At a robot's shoulder, this crank turns with a reducer and pulls a link that moves the forearm.

- Datum: the shoulder axis is y; y = 0 is the robot's middle plane.
- The reducer's 280 mm output ends at y = 105; its fixed case, 320 mm across, ends at y = 115. Twelve M16 screws come through it: nine on a 224 mm circle, at 60, 180 and 300 degrees and 20 degrees either side; three on 160 mm, at 60, 180 and 300.
- A 140 x 40 mm bearing lies from y = 23 to 63. Its outer ring must float.
- The neighbouring arm's hub has a 178 mm radius and reaches y = 25, with a 290 mm hollow round the bearing. Below y = 4 it carries a heel with rubber buffers, which swings past the crank and reaches a 264 mm radius.
- The fixed cheek that carries the reducer starts at y = 190.
- The link's pin is 590 mm out. Its eye is 70 mm wide, centred on y = -50, between two 68 mm bearings. Caps on four M6 (92 mm circle) seat 74 mm each side.
- Peak torque 11 kNm; the link comes within 16 degrees of the crank's line.
- 500 a year.

The reducer is on one side of the neighbouring hub and the link is in the hub's own plane. The arm therefore leaves the hub on the right, passes outside the 178 mm radius and the heel, and steps over to y = -50. Ductile iron cast in sand gives that shape in one piece. A welded one would have joints at the most loaded bend.

A 390 mm hub cups the reducer. Its 40 mm web takes the M16 threads on one side and backs the bearing's boss on the other. The bearing's bore is 140.06 mm and 1 mm deeper than the ring, so the ring can float.

The end is a fork with a 76 mm slot, 3 mm clear of the link's eye at each face. Both its lugs are bored 68 mm.

Square to the crank, the pin sees 11 / 0.59 = 19 kN. Near the end of travel, about 65 kN is added along the crank, off its centreline. I therefore keep the arm thick, with two open pockets to save mass. The stress at its root is estimated at 150 MPa, still to be tested.

The part in CadQuery (millimetres):

```python
"""Crank."""

import math
import cadquery as cq


def polar(length, angle):
    return length * math.cos(math.radians(angle)), length * math.sin(math.radians(angle))


PITCH = {6: 1, 16: 2}
DRAFT = 1.2
STOCK = 3
BLEND = 8
LEAD = 1
CRANK = 590
ARM_Y = -50
J3_BODY, J3_DEPTH, J3_CARRIER = 320, 110, 280
CARRIER_SPIGOT = 6
J3_Y = 215
HUB_SCREW = (16, J3_DEPTH + 20, J3_DEPTH)  # size, length, grip
HUB_PLACES = [polar(J3_CARRIER / 2 - 28, gap + a) for gap in (60, 180, 300) for a in (-20, 0, 20)] + [polar(J3_CARRIER / 2 - 60, a) for a in (60, 180, 300)]
HUB_BEARING_OUTER, HUB_BEARING_WIDTH = 140, 40
HUB_BORE = 140.06
HUB_BEARING_Y = 23
HUB_FLOAT = 1
LINK_BEARING_OUTER = 68
CAP_T = 7
LINK_CAP_SCREW = (6, 16, CAP_T)
LINK_CAP_PLACES = [polar(92 / 2, a) for a in (45, 135, 225, 315)]
LINK_GAP = 38
LINK_FACE = 74
CRANK_ROWS = [(90, 46, 150, -150, 30, 12), (220, 26, 122, -150, -22, 12), (330, -58, 50, -138, -30, 12), (430, -112, 22, -104, 4, 12), (500, -120, 20, -78, 36, 12), (CRANK, -120, 20, -54, 54, 12)]
CRANK_HUB = (390, 36, 184)
HUB_WEB = 40
CRANK_FORK = 120


def turned(x, y, side, *corners):
    """A piece turned about a pivot at x, through (diameter, height), looking to the robot's left (-1) or right (1)."""
    points = [(d / 2, side * z) for d, z in corners]
    return cq.Workplane("XY", origin=(x, y, 0)).polyline(points).close().revolve(360, (0, 0), (0, 1))


def drafted(d, y0, y1, edge=4, parting=None, x=0):
    """A disc from y0 to y1, widest at the parting, with draft and rounded edges."""
    parting = (y0 + y1) / 2 if parting is None else parting
    levels = sorted({y0, parting, y1})
    rim = [(d - 2 * abs(y - parting) * math.tan(math.radians(DRAFT)), y) for y in levels]
    disc = turned(x, 0, 1, (0, levels[0]), *rim, (0, levels[-1]))
    return disc.edges("%CIRCLE").filter(lambda e: abs(e.Center().y - parting) > 0.01).fillet(edge)


def pocket(corners, y0, y1, edge=6, radius=10):
    """A pocket through corners (x, z), open at y1, with draft and rounded edges."""
    shape = cq.Sketch().polygon([*corners, corners[0]]).vertices().fillet(radius)
    block = cq.Workplane("XZ", origin=(0, y1, 0)).placeSketch(shape).extrude(y1 - y0, taper=DRAFT)
    return block.faces("<Y").edges().fillet(edge)


def blended(body, boss, radius):
    """The body with a boss on it, and a fillet where the two meet."""
    skins = [cq.Compound.makeCompound(part.faces().vals()) for part in (body, boss)]

    def on_both(edge):
        middle = cq.Vertex.makeVertex(*edge.positionAt(0.5).toTuple())
        return all(middle.distance(skin) < 0.01 for skin in skins)

    return body.union(boss).edges().filter(on_both).fillet(radius)


def flowing(rows, count=24):
    """Rows at even steps, on curves through the given ones that never overshoot."""
    rates = [[(v - u) / (b[0] - a[0]) for u, v in zip(a, b)] for a, b in zip(rows, rows[1:])]
    slopes = [rates[0], *([2 * p * q / (p + q) if p * q > 0 else 0 for p, q in zip(a, b)] for a, b in zip(rates, rates[1:])), rates[-1]]
    for i in range(count):
        x = rows[0][0] + i * (rows[-1][0] - rows[0][0]) / (count - 1)
        k = min(sum(r[0] <= x for r in rows), len(rows) - 1) - 1
        h = rows[k + 1][0] - rows[k][0]
        t = (x - rows[k][0]) / h
        yield [(1 + 2 * t) * (1 - t) ** 2 * a + t * (1 - t) ** 2 * h * p + t * t * (3 - 2 * t) * b + t * t * (t - 1) * h * q for a, b, p, q in zip(rows[k], rows[k + 1], slopes[k], slopes[k + 1])]


def girder(rows, count=24):
    """A box girder lofted along x, with draft from its middle plane."""
    sections = []
    for x, y0, y1, z0, z1, r in flowing(rows, count):
        mid, lean = (y0 + y1) / 2, (y1 - y0) / 2 * math.tan(math.radians(1.5 * DRAFT))
        corners = [(mid, z0), (y1, z0 + lean), (y1, z1 - lean), (mid, z1), (y0, z1 - lean), (y0, z0 + lean)]
        face = cq.Face.makeFromWires(cq.Wire.makePolygon([cq.Vector(*c) for c in corners], close=True))
        face = face.fillet2D(r, [v for v in face.Vertices() if abs(v.X - mid) > 1])
        sections.append(face.outerWire().moved(cq.Plane.named("YZ", (x, 0, 0)).location))
    return cq.Workplane(obj=cq.Solid.makeLoft(sections))


def tapped(screw, places, x, y, side):
    """The blind tapped holes for these screws, from the face at y."""
    d, length, grip = screw
    core, end = d - PITCH[d], grip - length - 2 * PITCH[d]
    floor = end - 2 * PITCH[d]
    hole = turned(x, y, side, (0, 0), (d, 0), (d, end), (core, end), (core, floor), (0, floor - 0.182 * core)).val()
    return cq.Workplane("XY").newObject([hole.translate(cq.Vector(px, 0, pz)) for px, pz in places])


def bored(x, y, side, face, d, depth):
    """What the mill takes from a boss: its face, then a bore with a lead-in."""
    top = STOCK + 2
    return turned(x, y, side, (0, top), (face, top), (face, 0), (d + 2 * LEAD, 0), (d, -LEAD), (d, -depth), (0, -depth))


def crank_skin():
    web = J3_Y - J3_DEPTH - HUB_WEB
    skin = blended(girder(CRANK_ROWS, count=14), drafted(*CRANK_HUB, 8), 5)
    skin = skin.union(drafted(120, ARM_Y - LINK_FACE - STOCK, ARM_Y + LINK_FACE + STOCK, x=CRANK))
    # The cup that stands over a reducer, and the hollow behind its web
    skin = skin.cut(drafted(J3_BODY + 16, J3_Y + CARRIER_SPIGOT - J3_DEPTH, J3_Y, 3, J3_Y))
    skin = skin.cut(drafted(J3_BODY + 10, web - 45, web, 10, web - 45))
    skin = skin.cut(pocket([(345, -112), (462, -70), (462, -2), (345, -48)], -30, 120))
    skin = skin.cut(pocket([(205, -128), (315, -120), (315, -50), (205, -44)], 58, 160))
    skin = blended(skin, drafted(HUB_BEARING_OUTER + 46, HUB_BEARING_Y - STOCK, web + 1, 2, web + 1), BLEND)
    return skin.cut(drafted(HUB_BEARING_OUTER - 14, 0, web, 3, 0))


def make_crank():
    crank = crank_skin()

    # The slot between two lugs, and the core for a bore across them
    gap = cq.Workplane("XY").box(400, 2 * LINK_GAP, 500).edges("|Z and <X").fillet(16)
    crank = crank.cut(gap.translate((CRANK - CRANK_FORK + 200, ARM_Y, 0)))
    core = cq.Workplane("XZ", origin=(CRANK, ARM_Y + 100, 0)).circle(LINK_BEARING_OUTER / 2 - STOCK - 1).extrude(200)
    crank = crank.cut(core)

    seat = J3_Y - J3_DEPTH
    crank = crank.cut(bored(0, seat + CARRIER_SPIGOT, 1, J3_CARRIER + 6, J3_CARRIER, CARRIER_SPIGOT))
    crank = crank.cut(tapped(HUB_SCREW, HUB_PLACES, 0, seat, 1))
    crank = crank.cut(bored(0, HUB_BEARING_Y, -1, HUB_BEARING_OUTER + 50, HUB_BORE, HUB_BEARING_WIDTH + HUB_FLOAT))

    # Faces, bores and tapped holes of a fork for the drive link
    for side in (-1, 1):
        y = ARM_Y + side * LINK_FACE
        crank = crank.cut(bored(CRANK, y, side, 130, LINK_BEARING_OUTER, LINK_FACE - 10))
        crank = crank.cut(tapped(LINK_CAP_SCREW, LINK_CAP_PLACES, CRANK, y, side))
    return crank


result = make_crank()
```
